In a robot's forearm drive, this rotating piece carries a belt pulley at a distance from the hollow reducer that the pulley turns. From the reducer's input face, which is 54 mm round with a 36 mm bore and six M4 threads on a 45 mm circle, the middle of the 14 mm wide aluminium pulley (58 mm bore) lies 79.5 mm away; a 34 mm guide tube must pass through without touching, and a 70 mm hole in the housing surrounds the piece just before the pulley. It turns at up to 4,200 rpm with 2.9 N m and a 200 N belt pull, has no bearing of its own, and warms by up to 60 K; 300 a year.

With only the reducer's own bearings to run in, the piece must be light and true. It is a thin steel tube, turned from hollow bar. A 54 mm recess, 4 mm deep, centres it on the reducer's input, and a 6 mm web takes the six M4 screws.

The web's bore is 37 mm, 1.5 mm clear of the guide tube all round. Beyond it the bore opens to 53 mm, which lets the screw heads in. The outside is 61 mm, 4.5 mm clear of the housing's hole. At 200 N the bending stress is 200 × 73.5 / 9,585 = 1.5 MPa, so runout matters more than strength.

The pulley is pressed on a 58.09 mm seat, against a shoulder. Aluminium grows more than steel: at 60 K the fit loses about 0.04 mm, and 0.05 mm of grip remains. Blackening protects the surface with hardly any build-up on the seats.

The model, in OpenSCAD:

```openscad
// Roll sleeve.

$fn = 180;
eps = 0.01;

M4_CLEARANCE = 4.5;

PULLEY_WIDE = 14;
ROLL_SEAT_X = -275;
SW32_IN = 39.5;
SW32_BORE = 36;
SW32_IN_SPOTS = 45;  // diameter of the ring of screws
SW32_IN_COUNT = 6;

SW32_IN_D = 54;
SLEEVE_WEB = 6;
PULLEY_SEAT = 58;
ROLL_BELT_X = -156;
SLEEVE_X = ROLL_SEAT_X + SW32_IN;
SLEEVE_STEPS = [ROLL_BELT_X - PULLEY_WIDE / 2 - SLEEVE_X, ROLL_BELT_X + PULLEY_WIDE / 2 - SLEEVE_X];

// One diameter from z0 to z1, with 45 degree chamfers at its ends: negative on a shaft, positive in a bore.
function lead(d, z0, z1, first = 0, last = 0) = concat(
    first != 0 ? [[d / 2 + first, z0], [d / 2, z0 + abs(first)]] : [[d / 2, z0]],
    last != 0 ? [[d / 2, z1 - abs(last)], [d / 2 + last, z1]] : [[d / 2, z1]]
);

function reversed(points) = [for (i = [len(points) - 1 : -1 : 0]) points[i]];

module turned_part(outside, inside) {
    rotate_extrude()
        polygon(concat(outside, reversed(inside)));
}

module input_screws() {
    for (k = [0 : SW32_IN_COUNT - 1])
        rotate([0, 0, 360 * k / SW32_IN_COUNT])
            translate([SW32_IN_SPOTS / 2, 0, -eps])
                cylinder(d = M4_CLEARANCE, h = SLEEVE_WEB + 0.5 + eps);
}

difference() {
    turned_part(
        concat(
            lead(61, -4, SLEEVE_STEPS[0], -0.5),
            lead(PULLEY_SEAT + 0.09, SLEEVE_STEPS[0], SLEEVE_STEPS[1], 0, -0.5)
        ),
        concat(
            lead(SW32_IN_D, -4, 0, 0.5),
            lead(SW32_BORE + 1, 0, SLEEVE_WEB),
            lead(53, SLEEVE_WEB, SLEEVE_STEPS[1], 0, 0.5)
        )
    );
    input_screws();
}
```
